Each end of two 35 mm wide mounting rails in an indoor distribution board needs a support, 4,800 a year in all. The datum is on the steel chassis plate, directly under the rail's M5 end screw: the rail's back is 27 mm above it, the rail ends 12.5 mm outward, and the plate has two M5 threads 28.5 mm inward, 9 mm to each side of the rail's centre line. The rail goes on last and covers those threads, and its screw is driven from the front with no access behind. Breakers and their toggles load each support with up to 16 N at the rail, and the joint must earth the rail.

A Z bracket does this with two bends. I cut it by laser from 2 mm galvanised DX51D and leave it bare, so both seats conduct. It is as wide as the rail, 35 mm. Bending at the foot is 16 x 27 / 23, about 19 MPa, so stiffness and screw room settle the shape.

The foot points inward under the rail, where it takes no extra length. It is screwed down before the rail covers it. Its two 5.5 mm holes lie 14 mm from the web's middle, which keeps the screw heads clear of the bend.

Nobody can hold a nut behind the rail, so the top has a 6.4 mm hole for an M5 clinch nut. The web stands 14.5 mm inward of that hole and leaves room for the nut's body. The top runs outward 12.5 mm and ends flush with the rail.

The model, in CadQuery:

```python
"""Rail riser. Z bracket under the end of a rail. Origin: on the chassis plate, under the rail's screw."""

import cadquery as cq

PLATE, PLATE_R = 2, 2
RISER_H, RISER_FOOT = 27, 24
RISER_SCREW_OUT = 14  # from a riser's web to the screws in its foot
RAIL_RISER_W, RAIL_RISER_WEB, RAIL_RISER_SCREW_PITCH = 35, 14.5, 18
RAIL_SLOT_PITCH = 25
CLEARANCE = {3: 3.4, 4: 4.5, 5: 5.5, 6: 6.6, 8: 9}
CLINCH = {4: (5.4, 7.9, 2), 5: (6.4, 8.7, 2), 6: (8.7, 11, 4)}  # shank, body, high
SIDES = (-1, 1)

foot_end = -RAIL_RISER_WEB - RISER_FOOT
top_end = RAIL_SLOT_PITCH / 2
web_out = -RAIL_RISER_WEB - PLATE / 2
web_in = -RAIL_RISER_WEB + PLATE / 2


def bend(x, z):
    """Selector of the edge across the strip at x, z."""
    return cq.selectors.NearestToPointSelector((x, 0, z))


riser = (
    cq.Workplane("XZ")
    .polyline([
        (foot_end, 0),
        (web_in, 0),
        (web_in, RISER_H - PLATE),
        (top_end, RISER_H - PLATE),
        (top_end, RISER_H),
        (web_out, RISER_H),
        (web_out, PLATE),
        (foot_end, PLATE),
    ])
    .close()
    .extrude(RAIL_RISER_W / 2, both=True)
    .edges(bend(web_in, 0) + bend(web_out, RISER_H))
    .fillet(PLATE_R + PLATE)
    .edges(bend(web_out, PLATE) + bend(web_in, RISER_H - PLATE))
    .fillet(PLATE_R)
)

riser = (
    riser.faces(">Z")
    .workplane(origin=(0, 0, 0))
    .hole(CLINCH[5][0])
    .faces(">Z")
    .workplane(origin=(0, 0, 0))
    .pushPoints([(-RAIL_RISER_WEB - RISER_SCREW_OUT, s * RAIL_RISER_SCREW_PITCH / 2) for s in SIDES])
    .hole(CLEARANCE[5])
)

result = riser
```
